Required: the piston rod for a single-acting ram, 600 a year. It pushes with 75 kN at each full-load lift and 88 kN at the relief setting, over a 165 mm stroke. With the ram fully out, its end pins are 659 mm apart.

Take the piston's upper face as zero. The piston, below it, has an M24 x 2 thread 34 mm deep. The rod eye's lower face is at 272.6 mm, with an M24 x 2 thread 28 mm deep. A loose collar, 32 mm long with a 24.5 mm bore and 1.5 mm chamfers, sits directly under the eye and must carry the thrust into it. Between piston and collar the rod slides through a gland with a guide band, a lip seal and a wiper, all for a nominal 40 mm rod. The seals are pushed on over the rod's end. The room is dusty, and the exposed rod gets splashed.

The rod must push without loading its threads, and must not wear the seals. Both ends therefore have a shoulder. The shank is 240.6 mm long and bears on the piston at one end and on the collar at the other. The collar contact is about 475 mm² inside the chamfers, so 88 kN gives about 185 MPa, which C45 carries. As a 40 mm strut 659 mm long, the rod has a slenderness of 66, too stocky for Euler's formula. Johnson's, with normalised C45's yield of 305 MPa, gives about 256 MPa or 320 kN before it buckles, 3.6 times the thrust at the relief setting.

Both ends are turned and threaded M24 x 2. The lower stud is 30 mm long, and the upper reaches 24 mm into the eye, so neither bottoms in its hole. Thread reliefs 5 mm long at the shoulders let the faces close fully.

The shank is ground to 39.9 mm and hard chromed against dust, water and seal wear; the threads are masked. A slim taper at each end, 1.5 mm deep over 4 mm, opens the seal lips so that the shoulder does not cut them.

CAD program (CadQuery, mm):

```python
"""Rod."""

from math import asin, atan2, cos, degrees, hypot, radians, sin
import cadquery as cq

FLOOR_T = 6
DECK_T = 5
END_HEIGHT = 1110
TRACK_T = 7
ARM_L = 1570
ROLLER_D = 52
RUNNING_FIT = 0.05
EAR_U = 135
EAR_V = 70
FOOT_U = 590
AXLE_Z = FLOOR_T + ROLLER_D / 2
AXLE_DROP = DECK_T + TRACK_T + ROLLER_D / 2


def arm_angle(height):
    return degrees(asin((height - AXLE_DROP - AXLE_Z) / ARM_L))


def cylinder_length(height):
    opening = radians(2 * arm_angle(height)) + atan2(EAR_V, EAR_U)
    return hypot(FOOT_U - hypot(EAR_U, EAR_V) * cos(opening), hypot(EAR_U, EAR_V) * sin(opening))


ROD_D = 40
FOOT_NECK = 48
ROD_NECK = 68
COLLAR_L = 32
ROD_THREAD = 24
ROD_STUD = 24
PISTON_STUD = 30
SEAL_LEAD_IN = (1.5, 4)
CAP_L = 40
BARREL_L = 280
GLAND_L = 50
THREAD_RELIEF = 5
BARREL_Z = FOOT_NECK + CAP_L
ROD_L = round(cylinder_length(END_HEIGHT) - ROD_NECK - COLLAR_L - (BARREL_Z + BARREL_L - GLAND_L), 1)

r, t, end = ROD_D / 2 - RUNNING_FIT, ROD_THREAD / 2, ROD_L + COLLAR_L + ROD_STUD
neck, (bevel, lead) = t - 1.5, SEAL_LEAD_IN

result = (
    cq.Workplane("XZ")
    .polyline([
        (0, -PISTON_STUD), (neck, -PISTON_STUD), (t, 1.5 - PISTON_STUD),
        (t, -THREAD_RELIEF), (neck, -THREAD_RELIEF), (neck, 0),
        (r - bevel, 0), (r, lead), (r, ROD_L - lead), (r - bevel, ROD_L),
        (neck, ROD_L), (neck, ROD_L + THREAD_RELIEF), (t, ROD_L + THREAD_RELIEF),
        (t, end - 1.5), (neck, end), (0, end),
    ])
    .close()
    .revolve(360, (0, 0, 0), (0, 1, 0))
)
```
